An operator hangs parts of up to 80 kg on a lifting arm by this piece. Places are (sideways, up) in mm from the hole that carries it; the mouth opens to the positive side.

- Above: a fork with an 8.4 mm slot and a 10 mm pin. The slot's roof is 15 mm over the pin.
- Below: lifting eyes DIN 580 M16, with a 35 mm opening and a ring 14 mm thick. The eye must hang under the pin.
- Pull: 1.3 kN at the hoist's limit.
- A latch, 46 mm long, turns on a 5 mm pin at (-8, -27) and shuts against the tip from inside. Its spring leans on a 3 mm peg pressed in at (-20, -20).
- It is handled all day with bare hands.
- Production: 150 a year.

A flat hook fits the fork's slot directly, so I cut it from 8 mm S355 plate by laser. A forging would need dies for 150 pieces.

The throat has a 20 mm radius, centred 68 mm straight under the hole, so the load hangs in line with the pin. The back beside the throat is 39.5 mm wide and stands about 40 mm off that line. At 1.3 kN it bends with 52 N m. With the hook's curvature counted, the inner edge sees about 42 MPa. Under the eye 19.5 mm remain, which passes the 35 mm opening easily.

The mouth is about 32 mm wide, and the latch, folded back, leaves 29 mm of it for the 14 mm ring. The upper end is rounded at 12 mm, to swing under the slot's roof, and its 11 mm hole is loose on the pin. Holes of 5.1 and 3 mm take latch pin and peg. Both are drilled after painting: a laser cuts such small holes in 8 mm plate rough and tapered, and paint would fill the pin's 0.1 mm of play. The edges are tumbled round for the hands, and the hook is painted.

CAD program (OpenSCAD, mm):

```openscad
// Hook.

$fn = 180;

CLEVIS_EYE = 13;
HOOK_T = 8;
HOOK_THROAT = [0, -68];
HOOK_THROAT_R = 20;
HOOK_BELLY = [-12, -61];
HOOK_BELLY_R = 48;
HOOK_TIP_Y = -57;
HOOK_TIP_R = 3;
HOOK_EYE = 11;
LATCH_AT = [-8, -27];
LATCH_HOLE = 5.1;
LATCH_WIRE = 1;
LATCH_COIL_R = 5;
LATCH_LEGS = [15, 20];
LATCH_PEG = [3, 12];  // the spring's other leg lies on it
LATCH_PEG_AT = [
    LATCH_AT[0] - LATCH_LEGS[0] + LATCH_PEG[0],
    LATCH_AT[1] + LATCH_COIL_R + (LATCH_WIRE + LATCH_PEG[0]) / 2
];

HOOK_HOLES = [[HOOK_EYE, [0, 0]], [LATCH_HOLE, LATCH_AT], [LATCH_PEG[0], LATCH_PEG_AT]];

eye = CLEVIS_EYE - 1;
eps = 0.01;

function polar(radius, angle) = [radius * cos(angle), radius * sin(angle)];

// from the top face down
module drill(d, deep) {
    translate([0, 0, -deep - eps])
        cylinder(d = d, h = deep + 2 * eps);
}

module outline() {
    back = [HOOK_BELLY + polar(HOOK_BELLY_R, 130), polar(eye, 130)];
    mouth = HOOK_THROAT + polar(HOOK_THROAT_R, 150);

    // the tip's two corners are the only outer ones
    offset(r = HOOK_TIP_R) offset(delta = -HOOK_TIP_R)
        difference() {
            union() {
                circle(eye);
                translate(HOOK_BELLY) circle(HOOK_BELLY_R);
                polygon([back[0], back[1], polar(eye, -30), HOOK_BELLY]);
            }
            translate(HOOK_THROAT) circle(HOOK_THROAT_R);
            polygon([mouth, [0, HOOK_TIP_Y], [60, HOOK_TIP_Y], [60, -6], polar(eye, -30)]);
        }
}

module hook() {
    difference() {
        linear_extrude(HOOK_T) outline();
        for (hole = HOOK_HOLES)
            translate([hole[1][0], hole[1][1], HOOK_T])
                drill(hole[0], HOOK_T);
    }
}

hook();
```
